A stack of two ball valves stands in a 30 mm bore in a PTFE pump body, and this part closes the bore and holds the stack down. Measured from the body's top face, the bore has an M34 x 1.5 thread 12 mm deep and a floor at 78 mm; the loose stack is 58.2 mm high and ends in a flat rim 29.8 mm across with an 11 mm hole. The stack must be squeezed by 0.2 mm to seal its joints. Acid at up to 7 bar pushes up with about 500 N, and no rubber may touch it. Nothing may stand above the top face, and service staff open it with a pin spanner. We need 600 a year.

The acid, and the ban on rubber, mean the plug must seal by itself, so it is turned from PTFE. Its nose is a hollow tongue: 30.25 mm outside, with a cup 25 mm wide and 4 mm deep. It enters the 30 mm bore 0.25 mm tight, and pressure in the cup spreads the 2.6 mm wall further outward, which follows the bore as that swells and creeps.

There is no shoulder. A shoulder could land before the stack is tight; without one, the thread drives the tongue's rim onto the stack until it is nipped. At 20 mm tall the plug then lies flush, since 78 - 20 leaves 58 mm for a 58.2 mm stack. Four 3 mm holes, 8 mm deep, take the spanner and leave about 7 mm of solid PTFE above the cup.

The model, in OpenSCAD:

```openscad
// Top plug. z runs up from the tongue's rim; the body's top face lies at z = 20.

$fn = 96;

TOP_THREAD = [34, 1.5];
EDGE = 0.5;  // lead-in chamfers
STACK_D = 30;
TOP_PLUG_H = 20;
TOP_NOSE_H = 8;
TOP_CUP = [25, 4];  // the plug's nose is a hollow tongue, which the pressure spreads in the bore
TOP_GRIP = 0.25;  // its interference on the diameter, which follows the bore as that swells and creeps
PIN_D = 3;
TOP_PINS = 17;
TOP_PIN_DEPTH = 8;
eps = 0.01;

// Revolves an outline of [diameter, z] corners about z.
module turned(points) {
    rotate_extrude()
        polygon([for (p = points) [p[0] / 2, p[1]]]);
}

// A hole from its mouth at the origin up along z, with a drill's point or a flat floor.
module hole(d, depth, point = true) {
    tip = point ? d / 2 / tan(59) : 0;
    turned([[0, -eps], [d, -eps], [d, depth], [0, depth + tip]]);
}

// The diameter of an outside thread's relief.
function root(thread) = round((thread[0] - 1.5 * thread[1]) * 10) / 10;

// The top plug's tongue and the start of its thread.
function top_nose() =
    let (d = TOP_THREAD[0], tight = STACK_D + TOP_GRIP)
    [
        [STACK_D - EDGE, 0],
        [tight, 2 * EDGE],
        [tight, TOP_NOSE_H],
        [root(TOP_THREAD), TOP_NOSE_H],
        [d, TOP_NOSE_H + 1]
    ];

difference() {
    turned(concat(
        [[0, 0]],
        top_nose(),
        [
            [TOP_THREAD[0], TOP_PLUG_H - EDGE],
            [TOP_THREAD[0] - 2 * EDGE, TOP_PLUG_H],
            [0, TOP_PLUG_H]
        ]
    ));
    hole(TOP_CUP[0], TOP_CUP[1], point = false);
    for (a = [0 : 90 : 270])
        rotate([0, 0, a])
            translate([TOP_PINS / 2, 0, TOP_PLUG_H])
                rotate([180, 0, 0])
                    hole(PIN_D, TOP_PIN_DEPTH);
}
```
